This part brings cooling water into an inline flow meter and carries that end of the meter on the pipe. All positions are from the inner face of the meter's end plate.

Outward: the plate has a 32 mm bore, is 5.5 mm thick there and slides on from the pipe side. Beyond it the pipe's union nut and flat gasket need a G3/4 A male thread to ISO 228-1, 12 mm long, round a 15 mm bore. You may reach 43 mm out. The fitter must be able to hold this end against the nut's torque.

Inward: a plastic measuring tube, 19 mm outside, ends 12.4 mm in. It must float, sealed by a 19 × 2 mm O-ring. A wave spring, 20.3 to 28 mm across, pushes on your end face with 40 N, 18.1 mm in. Circuit boards stand 20 mm off the axis.

Water-glycol, -5 to 60 °C, 16 bar, tested at 24 bar, when the tube seal's area gives 680 N outward. Yearly need: 2,000.

Water touches this part and it is welded to its plate, so it is 316L, turned from bar, with the hexagon milled afterwards.

A 36 mm shoulder sits behind the plate. At 24 bar it takes the outward thrust at 680 N / 173 mm² = 4 MPa, so the weld is spared this load.

The hexagon is 27 mm across flats. That clears the 26.44 mm thread, and its corners, turned to 31 mm, still pass the plate's 32 mm bore. A relief of 23.8 mm behind the thread lies below the thread root and leaves 4.4 mm of wall round the 15 mm bore.

The tube's socket is 19.2 mm wide, and its floor leaves 0.4 mm free at the tube's end. A 22 mm groove gives the 2 mm cord a 1.5 mm gap, which is 25 % squeeze, and a tapered mouth leads the tube in. The inner end is 27 mm in diameter. This keeps 2.5 mm of steel outside the groove, seats all but the outer 0.5 mm of the spring and stays 6.5 mm from the boards.

The part in CadQuery (millimetres):

```python
"""Inlet fitting."""

import math

import cadquery as cq

PLAY = 0.1
PIPE_D = 26.44
PIPE_L = 12
TIP, BORE, RELIEF_D, TIP_CHAMFER = 35, 15, 23.8, 1.3
COLLAR_D, HEX_AF, HEX_D, HEX_FROM, HEX_TO, HEX_CHAMFER = 32, 27, 31, 6, 20, 1.5
INLET_HEX_TURN = 20
INNER_L, SHOULDER_D, SHOULDER_T, INLET_D = 19, 36, 3, 27  # inner ends
SOCKET_D, SOCKET_L, GROOVE_AT, GROOVE_W, GROOVE_D = 19.2, 7, 4.2, 2.7, 22  # tube socket with its O-ring groove
SPRING_H = 0.9


def half_section(*points):
    """A closed outline of (radius, z) points, to revolve about z."""
    return cq.Workplane("XZ").polyline(points).close()


inner_d = INLET_D
inner_l = INNER_L - SPRING_H
hex_turn = INLET_HEX_TURN

pipe, relief, collar, socket = PIPE_D / 2, RELIEF_D / 2, (COLLAR_D - PLAY) / 2, SOCKET_D / 2

body = half_section(
    (0, 0), (collar, 0), (collar, HEX_FROM - 0.5), (HEX_D / 2, HEX_FROM), (HEX_D / 2, HEX_TO - HEX_CHAMFER),
    (pipe, HEX_TO), (relief, HEX_TO), (relief, TIP - PIPE_L), (pipe, TIP - PIPE_L + TIP_CHAMFER),
    (pipe, TIP - TIP_CHAMFER), (relief, TIP), (0, TIP),
).revolve(360, (0, 0, 0), (0, 1, 0))

around_hex = (
    cq.Workplane("XY", origin=(0, 0, HEX_FROM))
    .circle(SHOULDER_D / 2)
    .polygon(6, HEX_AF / math.cos(math.pi / 6))
    .extrude(HEX_TO - HEX_FROM)
    .rotate((0, 0, 0), (0, 0, 1), hex_turn)
)
shoulder = cq.Workplane("XY").circle(SHOULDER_D / 2).extrude(-SHOULDER_T)
inner_end = cq.Workplane("XY").circle(inner_d / 2).extrude(-inner_l)

bore = half_section(
    (0, -inner_l), (socket + 0.5, -inner_l), (socket, 1 - inner_l), (socket, SOCKET_L - INNER_L),
    (BORE / 2, SOCKET_L - INNER_L), (BORE / 2, TIP - 0.5), (BORE / 2 + 0.5, TIP), (0, TIP),
).revolve(360, (0, 0, 0), (0, 1, 0))
groove = (
    cq.Workplane("XY", origin=(0, 0, GROOVE_AT - INNER_L - GROOVE_W / 2))
    .circle(GROOVE_D / 2)
    .extrude(GROOVE_W)
)

result = body.cut(around_hex).union(shoulder).union(inner_end).cut(bore).cut(groove)
```
